We need the black top of a delivery robot, 4,000 a year. It closes the body, forms the brow over the doors and carries a touch screen that guests press.

Heights are from the floor; x runs rearward from the robot's middle.

- The white shell leans in 2.7° a side. Its upper edge is at 826 mm, and it leaves a gap about 310 mm wide for the brow. Your outside continues its surface, up to 850 mm at most.
- The doors end at 766 mm.
- The screen's body is 118 (along x) x 184 x 14 mm, centred at x = -8. Its 148 x 204 mm glass lies on top.
- The brow shows a light bar, 280 x 14 mm at 805.5 mm, and a camera window, 72 x 18 mm at 783 mm.
- Four hexagon posts carry the cap. They end at 828 mm, with M4 studs 6 mm long that point up: x = -100, y = ±100 and x = 165, y = ±25. They are screwed into the cap first and stay on it. In a plate below, the front two hook into keyholes, and the rear two are held by screws from beneath.

The cap must come off for service with its screen on: once the two rear screws are out, it slides 10 mm forward and lifts off.

The cap has double curvature, a glossy face and bosses, so at 4,000 a year it is injection moulded. I take PC-ABS, tougher than plain ABS, because guests press on it.

The wall is 3 mm throughout. The lower edge is at 768 mm, 2 mm above the doors, and a 0.8 mm seam runs along the white shell.

The roof has a 119 x 185 mm opening, half a millimetre clear of the screen's body all round. The glass overlaps it by 9.5 mm at the sides and 14.5 mm at front and rear, which gives the tape its land and hides the cut edge. The sprue can stand under the glass too.

Both brow openings face straight forward, so one slide in the mould forms them. Only 6.5 mm of wall remains between them, and 6 mm below the window.

Four bosses, 9 mm across at their ends, hang down to 828 mm. Each takes an M4 brass insert 8 mm long, which holds a post's stud better than a thread in the plastic. The studs stay in when the cap comes off, so service doesn't wear these threads.

The part in CadQuery (millimetres):

```python
"""Top cap."""

import math
import cadquery as cq

SIDES = (-1, 1)  # left, right
FAR = 1000  # reach of a cut that goes right through


def pair(x, y):
    return [(x, side * y) for side in SIDES]


HALF_L, HALF_W = 248, 238
CORNER_R, CORNER_X, CORNER_Y = 175, 66, 56
WALL = 3
SEAM = 0.8
DRAFT = 1
TRAY_TOP = 274
SHELL_TOP = 826
TOP = 846
SHELL_GAP = 2  # the shell hangs from its top, and grows down into this seam when it is warm
BODY = ((14.8, TRAY_TOP + SHELL_GAP, 0), (41, 834, 36), (125, TOP, 60))
SILL_Z, SILL_R, FLARE_R = 450, 34, 38  # the black front: lower edge, lower corners, flare into the top
JAMB_LOW, JAMB_HIGH = -27, -1  # its side edge, measured across the plan's diagonal
BROW_Z = 768
LIGHT_BAR = (280, 14, 805.5)  # width, height, height of the middle
BROW_WINDOW = (72, 18, 783)
CAP_HOOKS = pair(-100, 100)
CAP_SCREWS = pair(165, 25)
CAP_POST_L = 45
INSERT = (5, 4, 8)
PLATE_T = 5
ROOF_Z = 778
ROOF_TOP = ROOF_Z + PLATE_T
SCREEN_X = -8
SCREEN_BODY = (118, 184, 14)


def flank_radius(half, along, across):
    """Radius of a bowed flank that runs into both of its corners without a crease."""
    reach = half - along
    return (reach**2 + across**2 - CORNER_R**2) / (2 * (reach - CORNER_R))


END_R, SIDE_R = flank_radius(HALF_L, CORNER_X, CORNER_Y), flank_radius(HALF_W, CORNER_Y, CORNER_X)
END_A = math.degrees(math.asin(CORNER_Y / (END_R - CORNER_R)))
SIDE_A = math.degrees(math.asin(CORNER_X / (SIDE_R - CORNER_R)))
ARCS = [  # centre, radius, from, to
    ((HALF_L - END_R, 0), END_R, -END_A, END_A),
    ((CORNER_X, CORNER_Y), CORNER_R, END_A, 90 - SIDE_A),
    ((0, HALF_W - SIDE_R), SIDE_R, 90 - SIDE_A, 90 + SIDE_A),
    ((-CORNER_X, CORNER_Y), CORNER_R, 90 + SIDE_A, 180 - END_A),
]
ARCS += [((-x, -y), r, a + 180, b + 180) for (x, y), r, a, b in ARCS]
DIAGONAL = cq.Plane(origin=(0, 0, 0), xDir=(1, -1, 0), normal=(-1, -1, 0))  # faces the front left corner


def barrel(rows, wall=0):
    """The profile swept round the plan. With wall: the room inside, open at each end that has no radius."""
    inner = 150
    points = [(-inner, rows[0][1]), *((-i, z) for i, z, _ in rows), (-inner, rows[-1][1])]
    points = [cq.Vector(x, z, 0) for x, z in points]
    normals = [cq.Vector(a.y - b.y, b.x - a.x, 0).normalized() for a, b in zip(points, points[1:])]
    walls = [wall * bool(rows[0][2]), *[wall] * (len(rows) - 1), wall * bool(rows[-1][2])]
    knees = []
    for point, m, n, u, v in zip(points[1:], normals, normals[1:], walls, walls[1:]):
        det = m.x * n.y - m.y * n.x
        knees.append((point.x + (u * n.y - v * m.y) / det, point.y + (v * m.x - u * n.x) / det))
    low, high = knees[0][1], knees[-1][1]
    profile = cq.Sketch().polygon([(-inner, low), *knees, (-inner, high), (-inner, low)])
    for knee, (_, _, radius) in zip(knees, rows):
        if radius:
            profile = profile.reset().vertices(cq.NearestToPointSelector((*knee, 0))).fillet(radius - wall)
    profile = profile.reset()

    faces = []
    for (x, y), r, a, b in ARCS:
        c, s = math.cos(math.radians(a)), math.sin(math.radians(a))
        section = cq.Plane(origin=(x + r * c, y + r * s, 0), xDir=(c, s, 0), normal=(s, -c, 0))
        sector = cq.Workplane(section).placeSketch(profile).revolve(b - a, (-r, 0, 0), (-r, 1, 0), combine=False)
        # the skin only, without the sector's flat ends and its inner cylinder
        faces += [f for f in sector.faces().vals() if f.geomType() not in ("PLANE", "CYLINDER")]
    lids = []
    for z in (low, high):
        rim = [e for f in faces for e in f.Edges() if all(abs(v.Z - z) < 1e-5 for v in e.Vertices())]
        lids.append(cq.Face.makeFromWires(cq.Wire.assembleEdges(rim)))
    return cq.Workplane(obj=cq.Solid.makeSolid(cq.Shell.makeShell(faces + lids)))


def black_field(gap):
    """All that is black: the front from the sill up, flaring into the whole top; gap smaller all round."""
    sill, shoulder = (JAMB_LOW - gap, SILL_Z + gap), (JAMB_HIGH - gap, SHELL_TOP + gap)
    edge = (
        cq.Sketch()
        .polygon([(-400, sill[1]), sill, shoulder, (400, shoulder[1]), (400, FAR), (-400, FAR), (-400, sill[1])])
        .vertices(cq.NearestToPointSelector((*sill, 0)))
        .fillet(SILL_R - gap)
        .reset()
        .vertices(cq.NearestToPointSelector((*shoulder, 0)))
        .fillet(FLARE_R + gap)
        .reset()
    )
    half = cq.Workplane("XZ").rect(2 * FAR, 2 * FAR).extrude(FAR)
    return (
        cq.Workplane(DIAGONAL)
        .workplane(offset=-400)
        .placeSketch(edge)
        .extrude(800)
        .intersect(half)
        .mirror("XZ", union=True)
    )


def front_opening(size):
    width, height, z = size
    plane = cq.Plane(origin=(-140, 0, z), xDir=(0, 1, 0), normal=(-1, 0, 0))
    return cq.Workplane(plane).slot2D(width, height).extrude(120)


def peg(d, length, draft=DRAFT):
    """A drafted round on z = 0, d across at its root."""
    return cq.Solid.makeCone(d / 2, d / 2 - length * math.tan(math.radians(draft)), length)


# for four inserts
boss = peg(INSERT[0] + INSERT[1], 20, -DRAFT / 2).cut(cq.Solid.makeCylinder(INSERT[0] / 2, 20))
room = barrel(BODY, WALL)
for x, y in CAP_HOOKS + CAP_SCREWS:
    room = room.cut(cq.Workplane(obj=boss.translate(cq.Vector(x, y, ROOF_TOP + CAP_POST_L))))

screen = (
    cq.Workplane("XY", origin=(SCREEN_X, 0, TOP))
    .rect(SCREEN_BODY[0] + 1, SCREEN_BODY[1] + 1)
    .extrude(-WALL)
    .edges("|Z")
    .fillet(3.5)
)

cap = (
    barrel(BODY)
    .cut(room)
    .intersect(cq.Workplane("XY", origin=(0, 0, BROW_Z)).rect(FAR, FAR).extrude(FAR))
    .intersect(black_field(SEAM))
    .cut(front_opening(LIGHT_BAR))
    .cut(front_opening(BROW_WINDOW))
    .cut(screen)
)

result = cap
```
